A housing on the left of a tracked robot's hull carries the rear axle and holds a motor driver dry. 40 a year; IP55.

Datum: rear axle at the hull's flat side plate; u forward, v outward, w up, in mm.

- Hull plate: 10 mm aluminium, with a cable window at u 70 to 160, w -41 to 55.
- Axle carrier: 66 mm spigot, 112 mm flange seated at v 55. It slides 8 mm along u; four M5 screws at (±25, ±42). An M6 draw screw pulls it from behind at v 38, w 0.
- Road-wheel bracket: M6 screws from outside at (u, w) = (162, -5), (162, -43), (90, -43).
- Driver: 70 x 46 x 16 mm, two M3 screws 60 mm apart, needs cooling.
- Rear-facing camera M12 at (v, w) = (25, 53); charging socket M16 at (15, 3).
- Cover on top at w 71, three M4 screws at u 62, 105 and 148, v 25.
- Room: a flipper reaches u 185; track edge at v 59.
- Wheel at v 97: 300 N along u, 325 N along w.

One open-backed tub does both jobs: its outer wall holds the axle and cools the driver. At 40 a year I mill it from a block of aluminium 6061-T6, pocket first, with no casting pattern to pay for.

The outer wall is 8 mm thick, which gives the bracket's M6 screws 8 mm of thread. Five grooves, 4 mm deep, form cooling fins near the driver. Top and rear walls are 5 mm, front and bottom 3.5 mm.

The axle opening is a slot 66 mm wide with 8 mm of travel. Round it runs a groove of 80 mm mean diameter, 1.6 mm deep, so a 2 mm O-ring seals the sliding flange. The tub's rim is bedded on the hull in flange sealant, threadlocker seals the screws whose threads pass through a wall, and a bonded washer seals the draw screw.

Six M5 screws run through full-depth columns into the hull. The wheel's 325 N at 97 mm makes 31.5 Nm; over the 113 mm height between screws that is 279 N. Its 300 N along u makes 29.1 Nm; over the 220 mm length between screws that is 132 N. Together they pull with 411 N at most, which a single M5 carries easily.

The model, in CadQuery:

```python
"""Pod left, drawn from the robot's origin: x forward, y to the left, z up. The brief's datum lies at x -240, y 125, z 95."""

import cadquery as cq

AXLE_X, AXLE_Z = 240, 95
BRACKET_POINTS = [(-78, 90), (-78, 52), (-150, 52)]
CARRIER_D = 66
TENSION_TRAVEL = 8
DRAW_SCREW_Y = 163
CARRIER_POINTS = [(x, y) for x in (-25, 25) for y in (-42, 42)]
FACE_SEAL_D, FACE_SEAL_W, FACE_SEAL_DEPTH = 80, 2.8, 1.6  # groove for a 78 x 2 O-ring
HULL_Y = 125
FLOOR_Z = 35
REAR_X = -300
REAR_RAMP = 35
POD_Y, POD_FRONT_X, POD_TOP, POD_WALL, POD_THIN_WALL, POD_FLOOR_T = 180, -62, 166, 5, 3.5, 8
POD_POINTS = [(-205, 157), (-71, 157), (-71, 71), (-115, 44), (-200, 44), (-291, 128)]
CHARGE_AT = (140, 98)
TAIL_EYE = (150, 148)
DRIVER_HOLES = 60
POD_DRIVER_AT = (-135, 118)
CLEARANCE = {5: 5.5, 6: 6.6}
CAP_HEAD = {5: 8.5}
CLINCH_D = {5: 6.35}  # holes for clinch nuts
SLIDE_POINTS = [(x, 150) for x in (-178, -135, -92)]


def pod():
    """The drive pod carries the rear axle and the road wheel's bracket, and cools its motor driver."""
    x0, x1, z0, z1 = REAR_X + POD_WALL, POD_FRONT_X - POD_THIN_WALL, FLOOR_Z + POD_THIN_WALL, POD_TOP - POD_WALL
    ramp = REAR_RAMP - 3
    inner = cq.Workplane("XZ", origin=(0, HULL_Y, 0))
    outer = cq.Workplane("XZ", origin=(0, POD_Y, 0))
    body = (
        inner.polyline([
            (REAR_X + REAR_RAMP, FLOOR_Z),
            (POD_FRONT_X, FLOOR_Z),
            (POD_FRONT_X, POD_TOP),
            (REAR_X, POD_TOP),
            (REAR_X, FLOOR_Z + REAR_RAMP),
        ])
        .close()
        .extrude(HULL_Y - POD_Y)
        .edges("|Y and <(1,0,1)").fillet(10)
        .edges("|Y and >X and <Z").fillet(6)
        .edges("|Y and >Z").fillet(4)
    )
    room = (
        cq.Sketch()
        .polygon([(x0 + ramp, z0), (x1, z0), (x1, z1), (x0, z1), (x0, z0 + ramp), (x0 + ramp, z0)])
        .push(POD_POINTS)
        .circle(7, mode="s")
        .clean()
        .reset()
        .vertices()
        .fillet(8.5)
    )
    body = body.cut(
        cq.Workplane("XZ", origin=(0, HULL_Y, 0)).placeSketch(room).extrude(HULL_Y - POD_Y + POD_FLOOR_T)
    )
    driver_x, driver_z = POD_DRIVER_AT
    return (
        body.copyWorkplane(outer)
        # cooling fins
        .pushPoints([(-135, z) for z in range(68, 101, 8)])
        .slot2D(86, 4.4)
        .cutBlind(4)
        # the axle carrier slides here
        .pushPoints([(-AXLE_X, AXLE_Z)])
        .slot2D(TENSION_TRAVEL + CARRIER_D, CARRIER_D)
        .cutBlind(POD_FLOOR_T)
        .pushPoints([(-AXLE_X, AXLE_Z)])
        .circle((FACE_SEAL_D + FACE_SEAL_W) / 2)
        .circle((FACE_SEAL_D - FACE_SEAL_W) / 2)
        .cutBlind(FACE_SEAL_DEPTH)
        .pushPoints(POD_POINTS)
        .circle(CLEARANCE[5] / 2)
        .cutBlind(POD_Y - HULL_Y)
        .pushPoints(POD_POINTS)
        .circle((CAP_HEAD[5] + 1) / 2)
        .cutBlind(5)
        # closed M5 clinch nuts
        .pushPoints([(x - AXLE_X, z + AXLE_Z) for x, z in CARRIER_POINTS])
        .circle(CLINCH_D[5] / 2)
        .cutBlind(POD_FLOOR_T)
        .pushPoints(BRACKET_POINTS)
        .circle(6 / 2)
        .cutBlind(POD_FLOOR_T)
        .pushPoints([(driver_x + side * DRIVER_HOLES / 2, driver_z) for side in (-1, 1)])
        .circle(3 / 2)
        .cutBlind(POD_FLOOR_T)
        .copyWorkplane(cq.Workplane("XY", origin=(0, 0, POD_TOP)))
        .pushPoints(SLIDE_POINTS)
        .circle(4 / 2)
        .cutBlind(-POD_WALL)
        .copyWorkplane(cq.Workplane("YZ", origin=(REAR_X, 0, 0)))
        .pushPoints([(DRAW_SCREW_Y, AXLE_Z)])
        .circle(CLEARANCE[6] / 2)
        .cutBlind(POD_WALL)
    )


result = (
    pod()
    .copyWorkplane(cq.Workplane("YZ", origin=(REAR_X, 0, 0)))
    # M12 x 1.5 for the reversing camera
    .pushPoints([TAIL_EYE])
    .circle(12 / 2)
    .cutBlind(24)
    # M16 x 1.5 for the charging socket
    .pushPoints([CHARGE_AT])
    .circle(16 / 2)
    .cutBlind(POD_WALL)
)
```
